This part ends a drone's inner arm and carries the folding joint. Datum: tube axis and joint face; x outward, y left, z up, in mm.

- Inner tube: 30 mm outside, ends at x -12.
- Pivot: vertical 5 mm shoulder screw at x 5, y 18. The outer half's knuckle and washers fill z -12.5 to 13. Below them a 7 mm bush with a 1.2 mm flange must slide, pressed up by 1,100 N.
- Tongue of the outer half: 11 wide, centred on y -20, z -9.2 to -4.2, reaching x -10.7.
- Lock screw at x -6, y -20: M5 above z 11, 7 mm guide below that, and under the tongue a hardened bush, 8 x 8 mm.
- An M4 x 9 mm ball plunger bears on the guide at z 1.3.
- A 10 mm cable bundle passes through.

Lift bends the joint with 23 N m and pulls the tongue with 500 N. Spray and grit get in. 1,200 a year.

Pivot and lock must stay parallel, so all their bores are milled in one set-up, in 6061-T6.

The body is 35 mm high. Two lands, 12 mm wide, stand 0.5 mm proud of the face between pivot and lock, so the lock's pull also closes the pivot side. From their upper edge to the tongue is 24 mm of lever against the 23 N m.

The ears are 27 mm apart, 4.5 mm thick above and 3.5 mm below. The lower one is bored 7 mm for the bush. The tongue's notch is 5.6 mm high and 11.2 mm deep.

The cable bore is 20 mm, with a rounded mouth, and lies 2.5 mm toward the pivot. That leaves 9 mm of wall for the plunger; a centred bore would leave 6.5 mm. A 4.5 mm hole opposite lets the plunger in.

The tube sits 31 mm deep in a slit sleeve with an M3 pinch screw and a rivet hole on either side.

The part in build123d (millimetres):

```python
"""Fixed hinge half. Two ears on one side, the lock's jaws on the other. The halves butt at x = 0 on two lands between them, so that the lock also pulls the pivot tight."""

from build123d import *

M3, M4, M5 = 3, 4, 5
M3_CLEAR, M4_CLEAR = 3.4, 4.5
LEAD_IN = 0.5
SOCKET_PLAY = 0.15  # drawn tube is within 0.1; the pinch screws close the rest
COLLAR_WALL = 2
LUG_W, LUG_L, LUG_SCREW, LUG_END = 11, 8, 4.5, 8.5
LUG_ROOT = 5.2
SLIT_W, SLIT_L = 2, 22
TUBE_D = 30
SLEEVE_R = TUBE_D / 2 + COLLAR_WALL
SLEEVE_L = 31
CABLE_ROUND = 1.5
FIXED_BORE, FIXED_BORE_Y = 20, 2.5  # set toward the pivot, so that the lock's catch lies wholly in its wall
RIVET_HOLE = 3.3
RIVET_FROM_END = 13
HINGE_H = 35
FIXED_T = 12
PIVOT = (5, 18)
PIVOT_D = 5
LAND_W, FACE_RELIEF, ENTRY = 12, 0.5, 0.8
EAR_R, EAR_LOW, EAR_HIGH = 6, -14, 13
BUSH_D = 7
LOCK, LOCK_BOSS_R = (-6, -20), 6
NOTCH_Z, NOTCH_H, NOTCH_Y, NOTCH_DEPTH, NOTCH_CORNER = -9.4, 5.6, -12.8, 11.2, 2.1
CONE = 60
GUIDE_D = 7
GUIDE_TOP = 11
GUIDE_MOUTH = 7.4
PILOT_SEAT = 7.99
CATCH_Z = 1.3
MIN, MAX = ((Align.CENTER, Align.CENTER, a) for a in (Align.MIN, Align.MAX))
DOWN = (0, 0, -1)


def facing(point, z, x=None):
    """A place at point whose Z points along z."""
    return Location(Plane(point, x_dir=x, z_dir=z))


def turning(profile):
    """A body of revolution about Z through (radius, height) points."""
    with BuildPart() as body:
        with BuildSketch(Plane.XZ):
            Polygon(*profile, align=None)
        revolve(axis=Axis.Z)
    return body.part


def collar(radius):
    """Section of a pinch collar, with its lug toward +X."""
    with BuildSketch() as section:
        Circle(radius)
        Rectangle(radius + LUG_END, LUG_W, align=(Align.MIN, Align.CENTER))
        fillet(section.vertices().filter_by(lambda v: 0 < v.X < radius and abs(v.Y) > 1), LUG_ROOT)
        fillet(section.vertices().group_by(Axis.X)[-1], 1.5)
    return section.sketch


def sleeve(radius, length):
    """A collar whose mouth is at z = 0; behind the lug only a low pad stays."""
    with BuildPart() as body:
        extrude(collar(radius), amount=-length)
        with Locations((radius + 0.5, 0, -LUG_L)):
            Box(LUG_END, 2 * radius, length, align=(Align.MIN, Align.CENTER, Align.MAX), mode=Mode.SUBTRACT)
    return body.part


def bore(d, depth):
    """The room of a socket whose mouth is at z = 0, with its lead-in."""
    r = (d + SOCKET_PLAY) / 2
    return turning([(0, 0), (0, -depth), (r, -depth), (r, -LEAD_IN), (r + LEAD_IN, 0)])


def pinch_hole(reach=LUG_W):
    """The room of a pinch screw along Z: clear above the slit, tapped M3 below it."""
    return turning([(0, reach), (0, -reach), (M3 / 2, -reach), (M3 / 2, 0), (M3_CLEAR / 2, 0), (M3_CLEAR / 2, reach)])


def pinch_place(radius):
    return facing((radius + LUG_SCREW, 0, -LUG_L / 2), (0, 1, 0))


def sleeve_room(d, depth, rivets=True):
    """What is cut from a sleeve: bore, slit, pinch screw and rivet holes."""
    radius = d / 2 + COLLAR_WALL
    with BuildPart() as room:
        add(bore(d, depth))
        with BuildSketch(Plane.YZ):
            SlotOverall(2 * SLIT_L, SLIT_W, rotation=90)
        extrude(amount=radius + LUG_END)
        add(pinch_hole().moved(pinch_place(radius)))
        if rivets:
            with Locations((0, 0, RIVET_FROM_END - depth)):
                Cylinder(RIVET_HOLE / 2, 2 * radius + 2, rotation=(90, 0, 0))
    return room.part


FIXED_MOUTH = facing((-FIXED_T - SLEEVE_L, 0, 0), (-1, 0, 0), DOWN)


def cable_way(d, depth):
    """The room of a hinge half's cable bore; its mouth at z = 0 is rounded for the leads."""
    r = d / 2
    with BuildPart() as room:
        with BuildSketch(Plane.XZ):
            with BuildLine():
                Polyline((r + CABLE_ROUND, 0), (0, 0), (0, -depth), (r, -depth), (r, -CABLE_ROUND))
                RadiusArc((r, -CABLE_ROUND), (r + CABLE_ROUND, 0), CABLE_ROUND)
            make_face()
        revolve(axis=Axis.Z)
    return room.part


EAR_TIP = PIVOT[0] + EAR_R

lock_side, ear_side = LOCK[1] - LOCK_BOSS_R, PIVOT[1] + EAR_R
with BuildPart() as half:
    with BuildSketch() as plan:
        with Locations((-FIXED_T, lock_side)):
            Rectangle(FIXED_T - FACE_RELIEF, ear_side - lock_side, align=Align.MIN)
        fillet(plan.vertices().group_by(Axis.Y)[0], LOCK_BOSS_R - FACE_RELIEF)
        chamfer(plan.vertices().group_by(Axis.Y)[-1].sort_by(Axis.X)[0], EAR_R / 2)
        Rectangle(FIXED_T, LAND_W, align=(Align.MAX, Align.CENTER))
        with Locations((PIVOT[0] / 2, PIVOT[1])):
            SlotCenterToCenter(PIVOT[0], 2 * EAR_R)
    extrude(amount=HINGE_H / 2, both=True)
    with BuildSketch(Plane.XZ.offset(-PIVOT[1])):
        Polygon((-FACE_RELIEF, EAR_LOW), (EAR_TIP - ENTRY, EAR_LOW), (EAR_TIP + ENTRY, EAR_LOW - 2 * ENTRY), (EAR_TIP + ENTRY, EAR_HIGH + 2 * ENTRY), (EAR_TIP - ENTRY, EAR_HIGH), (-FACE_RELIEF, EAR_HIGH), align=None)
    extrude(amount=EAR_R + 1, both=True, mode=Mode.SUBTRACT)
    add(sleeve(SLEEVE_R, SLEEVE_L).moved(FIXED_MOUTH))
    add(sleeve_room(TUBE_D, SLEEVE_L).moved(FIXED_MOUTH), mode=Mode.SUBTRACT)
    add(cable_way(FIXED_BORE, FIXED_T).moved(facing((0, FIXED_BORE_Y, 0), (1, 0, 0))), mode=Mode.SUBTRACT)
    with BuildSketch(Plane.YZ):
        with Locations((NOTCH_Y, NOTCH_Z)):
            RectangleRounded(-lock_side, NOTCH_H, NOTCH_CORNER, align=(Align.MAX, Align.MIN))
    extrude(amount=-NOTCH_DEPTH, mode=Mode.SUBTRACT)
    with Locations(facing((*PIVOT, -HINGE_H / 2), DOWN)):
        CounterBoreHole(PIVOT_D / 2, BUSH_D / 2, HINGE_H / 2)
    with Locations(facing((*LOCK, -HINGE_H / 2), DOWN)):
        CounterBoreHole(M5 / 2, GUIDE_D / 2, HINGE_H / 2 + GUIDE_TOP)
        CounterSinkHole(PILOT_SEAT / 2, PILOT_SEAT / 2 + LEAD_IN, HINGE_H / 2 + NOTCH_Z, 90)
    with Locations(facing((*LOCK, NOTCH_Z + NOTCH_H), DOWN)):
        CounterSinkHole(GUIDE_D / 2, GUIDE_MOUTH / 2, 1, CONE)
    with Locations(facing((LOCK[0], 0, CATCH_Z), (0, 1, 0))):  # the catch's thread, and the way to it across the cable bore
        Cylinder(M4 / 2, -LOCK[1], align=MAX, mode=Mode.SUBTRACT)
        Cylinder(M4_CLEAR / 2, ear_side, align=MIN, mode=Mode.SUBTRACT)

result = half.part
```
